An inductive switch on a moving head finds its home position from a metal target on the beam. Design the target.

Heights are from the beam's top face, a steel wall 8 mm thick.

- Switch: M12, 4 mm range on steel, face 32 mm above the beam, with a wanted gap of 2 mm.
- At the end of normal travel the switch stands over the target's centre. In a crash the head runs 18 mm further, and the signal must not drop out.
- A rack's teeth run alongside, 32 mm from the target's centreline.
- At the end of travel, a pinion's rim stands 68 mm from the target's centre, along the beam.
- No load but vibration; oily, behind a cover.
- Needed: 200 a year.

The switch needs steel, so a block of S235 flat bar is the direct answer. It is 30 mm high, which leaves the 2 mm gap, half the switch's range.

Its length along the beam follows from the crash: 50 mm gives 25 mm past the centre, so at the end of the 18 mm overrun the block still reaches 7 mm past the switch's middle. Half the face is 6 mm, so all of it still sees steel. A block of 36 mm would end right under the switch's middle, with half the face off it. The same 25 mm on the other side gives the signal before the travel ends. Even after the overrun the pinion stays more than 20 mm away.

Two M5 screws, side by side across the beam and 24 mm apart, go down through the block into the beam. Their heads are counterbored 6 mm deep so that none stands up into the gap, and a strip of solid top 14 mm wide remains between them, under the 12 mm face. Set along the beam, 11 mm before and after the centre, the screws would lie in the switch's path. It would stand right over a head sunk 1 mm, so the gap would be 3 mm, and on a stainless screw the 4 mm range shrinks to about that: the signal could drop out.

Across, 40 mm leaves 3 mm of steel outside each counterbore, and the rack's teeth stay 12 mm away. The beam's designer is asked for two M5 tapped holes to match, 24 mm apart across the beam and centred under the block. Sawing, drilling and zinc plating complete it.

The model, in build123d:

```python
"""X dog."""

from build123d import *

DOWN = (0, 0, -1)
CLEAR = {4: 4.5, 5: 5.5, 6: 6.6, 8: 9, 10: 11, 12: 13.5}
COUNTERBORE = {5: (10, 6), 6: (11, 7), 8: (15, 9)}
DOG_L = 40  # across the beam
DOG_W = 50  # along the beam, the switch's path
DOG_HOLES = (-12, 12)  # across the beam, beside that path
X_DOG_H = 30


def at(point, way):
    return Plane(origin=point, z_dir=way).location


def block(x0, x1, y0, y1, z0, z1, mode=Mode.ADD):
    with Locations((min(x0, x1), min(y0, y1), min(z0, z1))):
        Box(abs(x1 - x0), abs(y1 - y0), abs(z1 - z0), align=Align.MIN, mode=mode)


def turned(*profile):
    """The solid that (diameter, z) points sweep round z."""
    return Solid.revolve(Face(Wire.make_polygon([(d / 2, 0, z) for d, z in profile])), 360, Axis.Z)


def bores(points, way, *profile):
    """Stepped holes: (diameter, depth) points from the mouth inward."""
    with Locations(*[at(p, way) for p in points]):
        add(turned((0, 0), *profile, *[(0, profile[-1][1])] * bool(profile[-1][0])), mode=Mode.SUBTRACT)


def sunk_holes(points, way, d, depth, seat=None):
    wide, deep = seat or COUNTERBORE[d]
    bores(points, way, (wide, 0), (wide, deep), (CLEAR[d], deep), (CLEAR[d], depth))


height = X_DOG_H

with BuildPart() as dog:
    block(-DOG_L / 2, DOG_L / 2, -DOG_W / 2, DOG_W / 2, 0, height)
    sunk_holes([(x, 0, height) for x in DOG_HOLES], DOWN, 5, height)

result = dog.part
```
